Each wheel unit of a carrier robot slides up and down on two fixed vertical rods. This part joins the unit to one rod. Heights are from the underside of the unit's ear.
- Ear: 46 mm thick, with a 24 mm bore.
- Rod: 15.95 mm, through two bought plain bushes, 16 mm inside, 18 mm outside, 15 mm long.
- Travel: 4 mm down and 20 mm up, ended by rubber rings on the rod. With the robot standing empty, their faces are at −4 and 148 mm.
- A spring, 32 mm outside and 25 mm inside, stands round the part, above the ear, and pushes down with up to 212 N.
- Side load: 166 N, acting 287 mm below the ear's underside. The slide must not jam.
- Some spray and dust; 480 a year.

Jamming is fought with length, and the stops allow a tube from 0 to 128 mm. With a bush in each end their middles are 112 mm apart. The side load then presses 603 N on the lower bush and 437 N on the upper one, 2.5 MPa at most.

The tube is turned from 7075-T6 bar. Its lower 46 mm is 24.04 mm across, a press fit in the ear. A collar of 31 × 2 mm stops it on the ear's top and is the spring's seat. Above, the 24 mm outside keeps the spring centred with 0.5 mm of room all round.

The 18 mm bush seats are 15.5 mm deep, including a lead-in. Between them the bore is 17 mm, clear of the rod, and its steps stop the bushes. Where the tube leaves the ear, 437 N on a 74 mm lever gives 32 MPa, which is little for this alloy.

CAD program (build123d, mm):

```python
"""Guide tube."""

import math
from build123d import *

DROOP = 4
LEAD_IN = 0.5
PLATE_T = 6
BASE_Z = 274
BASE_TOP = BASE_Z + PLATE_T
RING_T = 3
HOUSING_TOP = 333
EAR_Z = BASE_TOP + RING_T + DROOP
BUSH_D, BUSH_L = 18, 15
TUBE_D, TUBE_L, TUBE_BORE, TUBE_COLLAR, TUBE_PRESS = 24, 128, 17, (31, 2), 0.04
SPRING_Z = HOUSING_TOP + TUBE_COLLAR[1]


def corners(points, closed=True):
    """Lines and arcs, as (start, end) and (start, middle, end), along (u, v) points; a third number rounds that corner, or chamfers it if negative."""
    marks = []
    for k, p in enumerate(points):
        here = Vector(p[0], p[1])
        if len(p) < 3 or not closed and k in (0, len(points) - 1):
            marks.append([here])
            continue
        back, on = ((Vector(q[0], q[1]) - here).normalized() for q in (points[k - 1], points[(k + 1) % len(points)]))
        half = math.radians(back.get_angle(on)) / 2
        reach = p[2] / math.tan(half) if p[2] > 0 else -p[2]
        crown = [here + (back + on).normalized() * (p[2] / math.sin(half) - p[2])] if p[2] > 0 else []
        marks.append([here + back * reach, *crown, here + on * reach])
    runs = []
    for mark, following in zip(marks, marks[1:] + (marks[:1] if closed else [None])):
        runs += [tuple(mark)] * (len(mark) > 1)
        if following and (following[0] - mark[-1]).length > 1e-6:
            runs.append((mark[-1], following[0]))
    return runs


def outline(points, plane=Plane.XY):
    """A closed sketch through such points."""
    with BuildSketch(plane) as sketch:
        with BuildLine():
            for run in corners(points):
                ThreePointArc(*run) if len(run) == 3 else Line(*run)
        make_face()
    return sketch.sketch


TUBE_SEAT, TUBE_SEAT_L, BUSH_DEEP = TUBE_D + TUBE_PRESS, HOUSING_TOP - EAR_Z, BUSH_L + LEAD_IN
TUBE_PROFILE = [(BUSH_D / 2, 0, -LEAD_IN), (TUBE_SEAT / 2, 0, -LEAD_IN), (TUBE_SEAT / 2, TUBE_SEAT_L), (TUBE_COLLAR[0] / 2, TUBE_SEAT_L), (TUBE_COLLAR[0] / 2, SPRING_Z - EAR_Z),
                (TUBE_D / 2, SPRING_Z - EAR_Z), (TUBE_D / 2, TUBE_L, -LEAD_IN), (BUSH_D / 2, TUBE_L, -LEAD_IN), (BUSH_D / 2, TUBE_L - BUSH_DEEP), (TUBE_BORE / 2, TUBE_L - BUSH_DEEP),
                (TUBE_BORE / 2, BUSH_DEEP), (BUSH_D / 2, BUSH_DEEP)]

with BuildPart() as guide:
    revolve(outline(TUBE_PROFILE, Plane.XZ), Axis.Z)

result = guide.part
```
